This arm links a robot's shoulder to its elbow. Datum: shoulder axis, x along the arm, y backward, z outward.

Two equal reducers sit at x = 0 and x = 1,150. Each has a 284 mm case and a 325 mm flange bearing at z = −40, with sixteen M12 threads on a 304 mm circle. Past the flange the case reaches to z = −4, and the gears and input shaft, 246 mm across, to z = 24. The arm closes their grease rooms on the outer side. Each drive can put 12,250 N·m into the arm.

A gas spring's pin mounts at x = 722 on a face at z = 76: 76 mm pilot, six M10 on 104 mm. It pushes 32 kN, 70 mm out from that face. Its body needs everything from there down to the shoulder to stay below z = 88. On the inner side the upper arm's casing turns past at z = −45, up to 290 mm from the elbow's axis. Below the shoulder a boss of the turning head stands 187 mm from the shoulder's axis.

Four 50 mm stop buffers with M10 studs sit at (124, ±179, −66), (920, −127, 48) and (1,020, 150, −10); the worst takes 94 kN. The first two face 34° off −x, each toward its own side; the other two face straight out along y. Two cable brackets mount at (326, 162) and (900, 150), z = 20, each on two M8 40 mm apart. Make 1,500 yearly.

A closed box resists bending and twist together, so the arm is one hollow casting. Ductile iron gives stiffness at a fair price, and sand casting suits the long core at this volume.

Walls are 14 mm. Near x = 700 the box is about 222 × 128 mm, with a section modulus of roughly 500,000 mm³. 12,250 N·m then gives about 25 MPa, and slightly more with the rounded corners. The gas spring pushes nearly along the arm, 142 mm off the box's middle: 32 kN then adds 4.5 kN·m the other way, about 13 MPa, and 3.5 MPa of plain compression or tension. Together that is about 45 MPa, far below the 250 MPa or more at which ductile iron yields.

Each reducer case sinks into a bore 40 mm deep, and its screws come through from the outer face. A 20 mm floor closes the grease room, with ports for filling and draining.

Between the boss for the gas spring's pin and the shoulder the outer side rises to z = 72 at most, which leaves 16 mm to its body. Two 90 mm openings on the inner side, at x = 330 and 540, support the core and let the sand out; they get covers. The buffers stand on solid blocks cast onto the sides. The mould parts at z = 20, and the sides lean away from there.

CAD program (CadQuery, mm):

```python
"""Lower arm."""

import math
import cadquery as cq

X_OF = {"+X": (0, 1, 0), "-X": (0, -1, 0), "+Y": (1, 0, 0), "-Y": (1, 0, 0), "+Z": (1, 0, 0), "-Z": (1, 0, 0)}


def facing(way, x=0, y=0, z=0):
    """A work plane through x, y, z that looks the given way."""
    return cq.Plane((x, y, z), X_OF[way], tuple(int(way[0] + "1") * (axis == way[1]) for axis in "XYZ"))


def polar(r, angle):
    return r * math.cos(math.radians(angle)), r * math.sin(math.radians(angle))


def circle_of(count, pcd, start=0):
    return tuple(polar(pcd / 2, start + 360 * k / count) for k in range(count))


def pilot(d):
    """A bore too large for the boring head: it is milled, with room for the mill's tolerance."""
    return round(1.0006 * d, 1)


DRAFT = 1.5
STOCK = 3
ZERO_HOLE = (6, 8)
PITCH = {3: 0.5, 4: 0.7, 5: 0.8, 6: 1, 8: 1.25, 10: 1.5, 12: 1.75, 16: 2}
TAP_DRILL = {3: 2.5, 4: 3.3, 5: 4.2, 6: 5, 8: 6.8, 10: 8.5, 12: 10.2, 16: 14}
CLEAR = {3: 3.4, 4: 4.5, 5: 5.5, 6: 6.6, 8: 9, 10: 11, 12: 13.5, 16: 17.5}
LOWER_ARM = 1150
RV_CASE, RV_CASE_BOLTS = 284, circle_of(16, 304, 11.25)
BRACKET_PITCH = 40
PIN_Y = -76
PIN_PILOT = 76
PIN_SCREWS = circle_of(6, 104, 30)
ARM_PARTING, ARM_FACE, ARM_SEAT, ARM_SKIRT, ARM_WALL, HUB_R, ELBOW_R = 20, 72, -40, -98, 14, 183, 174
ARM = [(10, -168, 168, -84, 60), (110, -160, 160, -88, 62), (240, -134, 134, -88, 64), (400, -121, 121, -86, 66), (560, -115, 115, -82, 66),
       (700, -111, 111, -60, 68), (800, -110, 110, -34, 84), (900, -114, 114, -26, 100), (1000, -134, 134, -28, 75), (1070, -148, 148, -30, 62),
       (1140, -154, 154, -30, 56)]  # x, y0, y1, z0, z1
BALANCER_X, CORE_HOLES, CORE_HOLE_D, CORE_FACE, CORE_COVER_D, CORE_SCREWS = 722, (330, 540), 90, -90, 130, circle_of(4, 112, 45)
CLAMP_PADS = ((326, 162), (900, 150))
BUFFER_STUD = 12
DOG_HALF = 28
# a buffer's seat: hub, angle, side, r along a ray from the hub, out from the ray to one side, z
SHOULDER_DOGS = ((0, 56, 1, 218, 0, -66), (0, -56, -1, 218, 0, -66))
ELBOW_DOGS = ((LOWER_ARM, 180, 1, 230, 128, 48), (LOWER_ARM, 180, -1, 130, 151, -10))


def beside(dog, along, out):
    """A point from the middle of a buffer's seat, about the dog's hub."""
    _, angle, side, r, offset, _ = dog
    c, s = polar(1, angle)
    u, v = r + along, side * (offset + out)
    return u * c - v * s, u * s + v * c


def buffer_seat(dog):
    """The dog's face, which leans with the draft."""
    hub, angle, side, _, _, z = dog
    slope = math.tan(math.radians(DRAFT))
    x, y = beside(dog, 0, -abs(z - ARM_PARTING) * slope)
    lean = math.copysign(slope, z - ARM_PARTING)
    return cq.Plane((hub + x, y, z), (*polar(1, angle), 0), (*polar(1, angle + 90 * side), lean))


def section(x, y0, y1, z0, z1, n, mid, slope):
    """The outline across X at x. n: 2 an ellipse, 6 nearly square. Both halves lean in from mid by slope, the draft."""
    y, half, edges = (y0 + y1) / 2, (y1 - y0) / 2, []
    for high in (z1 - mid, z0 - mid):
        lean = slope * abs(high)
        turns = [k * math.pi / 400 for k in range(401)]
        rise = [abs(math.sin(t)) ** (2 / n) if 0 < k < 400 else 0 for k, t in enumerate(turns)]
        fine = [cq.Vector(x, y + (half - lean * r) * math.copysign(abs(math.cos(t)) ** (2 / n), math.cos(t)), mid + high * r) for t, r in zip(turns, rise)]
        run = [0]
        for a, b in zip(fine, fine[1:]):
            run.append(run[-1] + (b - a).Length)
        points = [fine[0]]
        for k in range(1, 20):
            s = run[-1] * k / 20
            i = sum(length <= s for length in run) - 1
            points.append(fine[i] + (fine[i + 1] - fine[i]) * ((s - run[i]) / (run[i + 1] - run[i])))
        points.append(fine[-1])
        ways = [cq.Vector(0, -lean, way * high).normalized() * (run[-1] / 20) for way in (1, -1)]
        edges.append(cq.Edge.makeSpline(points, tangents=ways, parameters=list(range(21)), scale=False))
    return cq.Wire.assembleEdges(edges)


def even(rows, count=24):
    """Rows at even steps, on curves that pass through the given ones and never overshoot them."""
    steps = [math.hypot(b[0] - a[0], max(abs(v - u) for u, v in zip(a[1:], b[1:]))) for a, b in zip(rows, rows[1:])]
    rates = [[(v - u) / h for u, v in zip(a, b)] for a, b, h in zip(rows, rows[1:], steps)]
    slopes = [rates[0], *([2 * p * q / (p + q) if p * q > 0 else 0 for p, q in zip(a, b)] for a, b in zip(rates, rates[1:])), rates[-1]]
    out = []
    for i in range(count):
        s, k = i * sum(steps) / (count - 1), 0
        while k < len(steps) - 1 and s > steps[k]:
            s, k = s - steps[k], k + 1
        t, h = s / steps[k], steps[k]
        out.append([(1 + 2 * t) * (1 - t) ** 2 * a + t * (1 - t) ** 2 * h * p + t * t * (3 - 2 * t) * b + t * t * (t - 1) * h * q
                    for a, b, p, q in zip(rows[k], rows[k + 1], slopes[k], slopes[k + 1])])
    return out


def lofted(rows, mid, n=4.5, wall=0, draft=2):
    """A smooth solid along X through rows (x, y0, y1, z0, z1), parted at mid; with wall, the room inside it."""
    rows = even([(x, y0 + wall, y1 - wall, z0 + wall, z1 - wall) for x, y0, y1, z0, z1 in rows])
    return cq.Workplane(obj=cq.Solid.makeLoft([section(*r, n, mid, math.tan(math.radians(draft))) for r in rows]))


def drafted(x, corners, r, up, down):
    """A body drawn both ways from a rounded polygon in the parting, with draft."""
    sketch = cq.Sketch().polygon([*corners, corners[0]]).vertices().fillet(r)
    base = cq.Workplane("XY", origin=(x, 0, ARM_PARTING)).placeSketch(sketch)
    return base.extrude(up, taper=DRAFT).union(base.extrude(-down, taper=DRAFT))


def spun(x, corners):
    """A body of revolution about a vertical axis at x, from corners (r, z)."""
    return cq.Workplane("XZ", origin=(x, 0, 0)).polyline(corners).close().revolve(360, (0, 0), (0, 1))


def rod(d, start, end, x):
    return cq.Workplane("XY", origin=(x, 0, start)).circle(d / 2).extrude(end - start)


def seat(plane, d, high):
    """The room over a machined round floor."""
    return cq.Workplane(plane).circle(d / 2).extrude(high)


def flat(plane, length, width, high):
    """The room over a machined oblong face."""
    sketch = cq.Sketch().rect(length, width).vertices().fillet(10)
    return cq.Workplane(plane).placeSketch(sketch).extrude(high)


def holes(plane, points, d, depth, tapped=False, through=False, sink=None):
    """The room of holes below their plane: counterbore, thread or bore, and the drill's point. sink: counterbore d, depth"""
    r = d / 2
    mouth = [(0, 8), (sink[0] / 2, 8), (sink[0] / 2, -sink[1]), (r, -sink[1])] if sink else [(0, 0.5), (r, 0.5)]
    if through:
        end = [(r, -depth - 0.5), (0, -depth - 0.5)]
    elif tapped:
        core, deep = TAP_DRILL[d] / 2, depth + 3 * PITCH[d]
        end = [(r, -depth), (core, -depth), (core, -deep), (0, -deep - core * math.tan(math.radians(20)))]
    else:
        end = [(r, -depth), (0, -depth - r * math.tan(math.radians(31)))]
    form = spun(0, mouth + end).val()
    return cq.Workplane(plane).pushPoints(points).eachpoint(lambda loc: form.moved(loc), True)


def lower_arm_skin():
    slope = math.tan(math.radians(DRAFT))
    body = lofted(ARM, ARM_PARTING)
    for x, r, low in ((0, HUB_R, ARM_SKIRT), (LOWER_ARM, ELBOW_R, ARM_SEAT - STOCK)):
        hub = spun(x, [(0, low), (r - slope * (ARM_PARTING - low), low), (r, ARM_PARTING), (r - slope * (ARM_FACE - ARM_PARTING), ARM_FACE), (0, ARM_FACE)])
        body = body.union(hub.faces("<Z").edges().fillet(3).faces(">Z").edges().fillet(9))
    for dog in SHOULDER_DOGS + ELBOW_DOGS:
        hub, side, z = dog[0], dog[2], dog[5]
        corners = [beside(dog, *at) for at in ((-70, 0), (DOG_HALF + 4, 0), (DOG_HALF + 4, -28), (-70, -76))][::-side]
        high, low = (max(8, way * (z - ARM_PARTING) + DOG_HALF) for way in (1, -1))
        body = body.union(drafted(hub, corners, 6, high, low).faces(">Z").edges().fillet(2.5))
    body = body.union(cq.Workplane("XY", origin=(BALANCER_X, 0, ARM_PARTING)).circle(146 / 2).extrude(STOCK - PIN_Y - ARM_PARTING, taper=DRAFT))
    for x in CORE_HOLES:
        boss = cq.Workplane("XY", origin=(x, 0, ARM_PARTING)).circle((CORE_COVER_D + 12) / 2)
        body = body.union(boss.extrude(-(ARM_PARTING - CORE_FACE + STOCK), taper=DRAFT))
    for x, y in CLAMP_PADS:
        pad = [(-60, 104), (60, 104), (38, y + STOCK), (-38, y + STOCK)]
        body = body.union(drafted(x, pad, 8, 22, 22).faces(">Z or <Z").edges().fillet(5))
    pocket = [(138, -STOCK), (134, -STOCK), (132.5, ARM_FACE - 20), (0, ARM_FACE - 20)]
    shoulder = spun(0, [(0, -110), (170, -110), (168, ARM_SEAT - STOCK), (RV_CASE / 2 - STOCK, ARM_SEAT - STOCK), *pocket])
    elbow = spun(LOWER_ARM, [(0, -60), (139.5, -60), *pocket])
    for room in (shoulder, elbow):
        body = body.cut(room.faces(">Z").edges().fillet(10))
    return body


def lower_arm_room():
    room = lofted(ARM[1:10], ARM_PARTING, wall=ARM_WALL)
    for x in (0, LOWER_ARM):
        room = room.cut(rod(2 * HUB_R + 6, -120, 120, x))
    room = room.cut(rod(132, 42, 120, BALANCER_X))
    room = room.union(rod(PIN_PILOT - 2 * STOCK, 30, STOCK - PIN_Y + 1, BALANCER_X))
    for x in CORE_HOLES:
        room = room.union(rod(CORE_HOLE_D, CORE_FACE - STOCK - 1, 0, x))
    return max(room.solids().vals(), key=lambda s: s.Volume())


arm = lower_arm_skin().cut(cq.Workplane(obj=lower_arm_room()))

# faces, seats and bores
for x, d in ((0, 330), (LOWER_ARM, 360)):
    arm = arm.cut(seat(facing("-Z", x, 0, ARM_SEAT), d, STOCK + 1))
    arm = arm.cut(seat(facing("-Z", x, 0, 0), pilot(RV_CASE), -ARM_SEAT))
for x in CORE_HOLES:
    arm = arm.cut(seat(facing("-Z", x, 0, CORE_FACE), 146, STOCK + 1))
arm = arm.cut(flat(facing("-X", 2 - HUB_R, 0, 45), 90, 90, STOCK))  # gate
arm = arm.cut(seat(facing("+Z", BALANCER_X, 0, -PIN_Y), 148, 12))
arm = arm.cut(seat(facing("+Z", BALANCER_X, 0, -PIN_Y - 12), PIN_PILOT, 12))
for x, y in CLAMP_PADS:
    arm = arm.cut(flat(facing("+Y", x, y, ARM_PARTING), 100, 60, STOCK + 1))

# holes
drilled = [holes(facing("-Z", x, 0, CORE_FACE), CORE_SCREWS, 6, 11, tapped=True) for x in CORE_HOLES]
for x in (0, LOWER_ARM):
    drilled += [
        holes(facing("+Z", x, 0, ARM_FACE), RV_CASE_BOLTS, CLEAR[12], ARM_FACE - ARM_SEAT, through=True, sink=(20, 13)),
        holes(facing("+Z", x, 0, ARM_FACE), [(0, -105), (0, 105)], 10, 20, tapped=True, through=True),  # grease ports
    ]
drilled.append(holes(facing("+Z", BALANCER_X, 0, -PIN_Y), PIN_SCREWS, 10, 20, tapped=True))
for x, y in CLAMP_PADS:
    drilled.append(holes(facing("+Y", x, y, ARM_PARTING), [(-BRACKET_PITCH / 2, 0), (BRACKET_PITCH / 2, 0)], 8, 14, tapped=True))
for dog in SHOULDER_DOGS + ELBOW_DOGS:
    drilled.append(holes(buffer_seat(dog), [(0, 0)], 10, BUFFER_STUD + 2, tapped=True))
# the holes that a gauge bridges when their axis stands at zero
drilled.append(holes(facing("-Y", 0, -HUB_R, 0), [(0, 0)], *ZERO_HOLE))
drilled.append(holes(facing("+Y", LOWER_ARM, ELBOW_R, 0), [(0, 0)], *ZERO_HOLE))
for tool in drilled:
    arm = arm.cut(tool, clean=False)

result = arm
```
